- Takes the torque of a winch actuator to the rope spool around it, and supports the spool's free end in a bearing.
- Datum: the actuator's output face. The output is 56 mm across and stands 3 mm proud of the actuator's fixed case, with eight M4 threads on a 44 mm circle.
- The spool hub ends in the same plane: 83 mm bore, 102 mm outside, six M3 threads on 95 mm.
- The support bearing, 25 x 37 x 7, lies 15 to 22 mm beyond the datum. A 28 mm washer with three M3 screws on an 18.5 mm circle must clamp its inner ring.
- A fixed ring with a 34 mm hole stands at 12 to 15 mm.
- Torque: 30 N m rated, 40 peak. Rope pull at that peak: 342 N on the full spool, 520 N when the rope is nearly all out.
- Sealed from sand. Two needed a year.

Actuator, hub and bearing must share one axis, so all their seats are turned on one piece. A 2 mm deep ring reaches behind the face: its 82.9 mm outside centres the hub, and its 56 mm inside fits the output.

A 102 x 4 mm flange joins the two. At 40 N m each of the eight M4 screws passes 40 / 0.022 / 8 = 227 N, and each of the six M3 screws 140 N.

From the flange a 28 mm boss goes through the fixed ring with 3 mm clear all round. At 15 mm it steps to a 24.98 mm journal. The journal ends at 21.9 mm, 0.1 mm short of the bearing, so the washer presses on the ring and not on the cap.

The three M3 threads leave only about 1.7 mm of wall to the journal and to the 12 mm bore. Nothing is welded here, so I use 7075-T6, which gives those threads a stronger metal.

The model, in CadQuery:

```python
"""Spool cap."""

import cadquery as cq

EDGE = 0.5  # chamfer on turned corners
PILOT = 0.1  # clearance of a spigot, off the shaft
SLIP = 0.02  # clearance of a sliding seat, off the shaft
CLEAR = {2.5: 2.9, 3: 3.4, 4: 4.5, 5: 5.5}  # ISO 273
PITCH = {2.5: 0.45, 3: 0.5, 4: 0.7}
SLEEVE_SHOULDER = 14
CAP_T = 4
AXLE_HALF = 82  # from the spool's middle to the outer face of the fixed part at each end
SHELL_BEARING, STUB_BEARING = (50, 65, 12), (25, 37, 7)  # inside, outside, width: a larger bearing beside the spool, 3810; the support bearing, 6805
SPOOL_CAP_BORE = 12
WASHER_PCD = 18.5
RING_PLAY = 0.1
WINCH_L = 88
WINCH_OUTPUT_D = 56
WINCH_OUTPUT_PCD = 44
WINCH_SCREWS = 8
WINCH_PLATE_T = 6
SPOOL_HUB_D = 102
SPOOL_BORE = 83
SPOOL_PCD = 95
SPOOL_SCREWS = 6

STUB_L = SLEEVE_SHOULDER + SHELL_BEARING[2]
JOURNAL_SHOULDER_D = STUB_BEARING[0] + 3
DRUM_AXLE_L = STUB_L + 2  # length of the fixed axle that carries the actuator
WINCH_FROM = DRUM_AXLE_L + 1 + WINCH_PLATE_T  # the actuator's rear, from that axle's outer face
SPOOL_HUB_TO = WINCH_FROM + WINCH_L - AXLE_HALF  # the actuator's output face
STUB_SEAT = AXLE_HALF - STUB_L - SPOOL_HUB_TO  # from the cap's face
WASHER_AT = STUB_SEAT + STUB_BEARING[2]
JOURNAL_END = WASHER_AT - RING_PLAY

SPIGOT_FROM = -2
SPIGOT_R = (SPOOL_BORE - PILOT) / 2
HUB_R = SPOOL_HUB_D / 2
SHOULDER_R = JOURNAL_SHOULDER_D / 2
JOURNAL_R = (STUB_BEARING[0] - SLIP) / 2
RECESS_R = WINCH_OUTPUT_D / 2
BORE_R = SPOOL_CAP_BORE / 2

# (radius, z) up the outside, then down the bore
half_section = [
    (SPIGOT_R - EDGE, SPIGOT_FROM),
    (SPIGOT_R, SPIGOT_FROM + EDGE),
    (SPIGOT_R, 0),
    (HUB_R - EDGE, 0),
    (HUB_R, EDGE),
    (HUB_R, CAP_T - EDGE),
    (HUB_R - EDGE, CAP_T),
    (SHOULDER_R, CAP_T),
    (SHOULDER_R, STUB_SEAT - EDGE),
    (SHOULDER_R - EDGE, STUB_SEAT),
    (JOURNAL_R, STUB_SEAT),
    (JOURNAL_R, JOURNAL_END - EDGE),
    (JOURNAL_R - EDGE, JOURNAL_END),
    (BORE_R + EDGE, JOURNAL_END),
    (BORE_R, JOURNAL_END - EDGE),
    (BORE_R, EDGE),
    (BORE_R + EDGE, 0),
    (RECESS_R, 0),
    (RECESS_R, SPIGOT_FROM + EDGE),
    (RECESS_R + EDGE, SPIGOT_FROM),
]

part = cq.Workplane("XZ").polyline(half_section).close().revolve(360, (0, 0, 0), (0, 1, 0))

# screws into the spool and into the actuator's output
part = (
    part.copyWorkplane(cq.Workplane("XY", origin=(0, 0, CAP_T)))
    .polarArray(SPOOL_PCD / 2, 0, 360, SPOOL_SCREWS)
    .hole(CLEAR[3], CAP_T)
    .polarArray(WINCH_OUTPUT_PCD / 2, 0, 360, WINCH_SCREWS)
    .hole(CLEAR[4], CAP_T)
)

# M3 threads for the washer; a blind thread is drilled three pitches deeper
part = (
    part.copyWorkplane(cq.Workplane("XY", origin=(0, 0, JOURNAL_END)))
    .polarArray(WASHER_PCD / 2, 0, 360, 3)
    .hole(3 - PITCH[3], 8 + 3 * PITCH[3])
    .polarArray(WASHER_PCD / 2, 0, 360, 3)
    .hole(3, 8)
)

result = part
```
